One pin design serves both joints of a subsea clamp jaw: its pivot, and the eye where a screw actuator pushes it. Eight a year.

- The jaw has two steel plates, 20 mm thick, bored 70.2 mm, with outer faces 380 mm apart. The pin must end flush with them.
- At the pivot it turns in two bronze bushes, 55 mm long with their flanges, one close inside each plate. They are bored 70.2 mm, which closes to about 70.12 mm when they are pressed into their seats.
- At the actuator it passes an eye bored 70 mm. The eye's middle lies 90 mm above the lower outer face, and it pushes with up to 180 kN.
- Movement is slow, through about 30°.
- The jaw works at any angle, so the pin must be held at both ends, and still come out for service.
- Sea water, greaseless.

The actuator's joint sets the strength, because its load sits 80 mm from the middle of the nearer plate, while the pivot's bushes lie right beside the plates. Between the plates' middles, 360 mm apart, the moment is 180 x 80 x 280 / 360 = 11.2 kNm. On a 69.88 mm pin that is 334 MPa. Plain structural steel would yield. Quenched and tempered 42CrMo4 yields at about 650 MPa in this size.

The diameter leaves 0.12 mm in the eye, 0.32 mm in the plates and about 0.24 mm in the bushes. Bright bar is faced to 380 mm, ground, nickel-plated and then hard-chromed, to 69.88 mm over the plating. The chrome takes the wear. Its fine cracks let sea water through, so the nickel beneath must keep it from the steel.

Each end has an M16 thread, 30 mm deep, for a retaining plate wider than the bore. The pin itself needs no head or groove, and can be drawn from either end. Chamfers of 1.5 mm lead it through the bores.

The model, in OpenSCAD:

```openscad
// Jaw pin.

$fn = 96;
eps = 0.01;

PLATE = 20;
PITCH = 2;  // M16
JAW_LAYERS = 7;
JAW_GAP = 40;
JAW_HEIGHT = JAW_LAYERS * PLATE + (JAW_LAYERS - 1) * JAW_GAP;
PIN_D = 70;
PIN_PLAY = 0.12;

length = JAW_HEIGHT;
d = PIN_D - PIN_PLAY;
bevel = 1.5;

// A round bar along Z with both ends bevelled.
module bar(d, length, bevel) {
    rotate_extrude()
        polygon([
            [0, 0], [d / 2 - bevel, 0], [d / 2, bevel],
            [d / 2, length - bevel], [d / 2 - bevel, length], [0, length]
        ]);
}

// Blind thread, down from the origin: the tap drill goes three pitches deeper and ends in its point.
module tapped(size, depth) {
    core = (size - PITCH) / 2;
    floor_depth = depth + 3 * PITCH;
    rotate_extrude()
        polygon([
            [0, eps], [size / 2, eps], [size / 2, -depth], [core, -depth],
            [core, -floor_depth], [0, -floor_depth - core / tan(59)]
        ]);
}

difference() {
    bar(d, length, bevel);
    translate([0, 0, length]) tapped(16, 30);
    rotate([180, 0, 0]) tapped(16, 30);
}
```
